- Job: one of two short posts that join the main beam of a crane-hung glass lifter to the plate above it. All the lifted weight passes through the pair.
- Datum: the top face of the beam, an 80 x 80 x 5 mm square steel tube.
- Below: the post is welded on the beam's centreline, 160 mm from mid-length.
- Above: a 10 mm steel plate, its underside 120 mm over the datum. On that plate, centred over the post, stands the leg of the lifting plate, 20 mm thick and 100 mm wide along the beam.
- Load: 900 kg of glass and a 230 kg lifter, shared by two posts, so 5.5 kN of pull on each. The loaded ends of the beam also bend each joint with up to 2.1 kNm.
- Indoors, painted with the frame.
- 200 a year.

The pull is small, so the section follows from where the load enters and leaves. I use 80 x 80 x 5 mm square tube in S355, sawn to 120 mm. Its area is about 1,440 mm², so 5.5 kN gives only 4 MPa. Even if the post took all the bending, that would add 2.1 kNm ÷ 33 cm³ = 64 MPa.

The width matters more. At 80 mm, two walls of the post stand under the 100 mm leg above, so the pull doesn't have to bend the 10 mm plate far to reach them. At the bottom, the other two walls line up with the side walls of the beam. A narrower post would pull on the middle of the beam's 5 mm top face and bend it.

It is the same tube as the beam, so one stock size serves both. Two square saw cuts are all the machining; the ends are welded all round, and the weld fills the gaps over the beam's rounded corners.

The part in CadQuery (millimetres):

```python
"""Centre post."""

import cadquery as cq

SPINE_Z = 480
FLOOR_Z = 650
SPINE_TUBE = 80
LARGE_BOX = (SPINE_TUBE, SPINE_TUBE, 5, 10)
PLATE = 10
SPINE_TOP = SPINE_Z + SPINE_TUBE / 2
POST_H = FLOOR_Z - PLATE - SPINE_TOP


def box_section(width, height, wall, radius):
    return (
        cq.Sketch()
        .rect(width, height)
        .vertices()
        .fillet(radius)
        .reset()
        .face(
            cq.Sketch()
            .rect(width - 2 * wall, height - 2 * wall)
            .vertices()
            .fillet(radius - wall)
            .reset(),
            mode="s",
        )
    )


post = cq.Workplane("XY").placeSketch(box_section(*LARGE_BOX)).extrude(POST_H)

result = post
```
